The rear of a three-wheeled robot base rests on one bought swivel caster, and this part joins that caster to the frame. Take the rear face and the bottom edge of the frame's rear bar as datum.

- The bar is aluminium, 28 mm high and 6 mm thick, and can be welded to.
- The caster's flange measures 59 × 35 mm, with its long side across the base and two holes for 3.2 mm blind rivets 47 mm apart.
- The swivel axis must lie 24 mm ahead of the bar's rear face. The seat that the flange is riveted to has its underside 12 mm below the bar, so that the frame stands level.
- The wheel touches the floor up to 15 mm from the swivel axis, in any direction, and pushes up with 180 N, shock included.
- A controller case begins 100 mm ahead of the bar's rear face.
- Indoor use; ten a year.

The seat lies below the bar and ahead of its rear face, so an angle does the job without a fold: one leg is welded up the back of the bar, the other runs forward beneath it. I saw 66 mm from 50.8 × 38.1 × 3.2 mm angle in 6061-T6. That leaves 3.5 mm beyond each end of the flange.

The short leg stands upright. With the seat 12 mm under the bar, 26 mm of it still lies against the bar for welding. The long leg carries the caster, with two 3.3 mm rivet holes 27.2 mm from the heel.

The worst case has the wheel swung forward, 39 mm from the upright leg: 180 × 39 / (66 × 3.2² / 6) = 62 MPa. Metal softened by welding still yields only above about 100 MPa. The piece is short enough to tumble, which breaks its sawn edges.

CAD program (CadQuery, mm):

```python
"""Caster plate. From the angle's heel."""

import cadquery as cq

FRAME_L = 372
FRAME_FRONT = 33
RAIL_W, RAIL_H, RAIL_T = 50.8, 38.1, 3.2  # angle 2 x 1.5 x 1/8 inch
CASTER_PLATE_W = 66
FRAME_REAR = FRAME_FRONT - FRAME_L
CASTER_PLATE_Y = FRAME_REAR - RAIL_T
CASTER_Y = -315
CASTER_HOLES = 47
POP_HOLE_D = 3.3

result = (
    cq.Workplane("YZ")
    .polyline([
        (0, 0),
        (RAIL_W, 0),
        (RAIL_W, RAIL_T),
        (RAIL_T, RAIL_T),
        (RAIL_T, RAIL_H),
        (0, RAIL_H),
    ])
    .close()
    .extrude(CASTER_PLATE_W / 2, both=True)
    .copyWorkplane(cq.Workplane("XY", origin=(0, CASTER_Y - CASTER_PLATE_Y, RAIL_T)))
    .pushPoints([(-CASTER_HOLES / 2, 0), (CASTER_HOLES / 2, 0)])
    .hole(POP_HOLE_D)
)
```
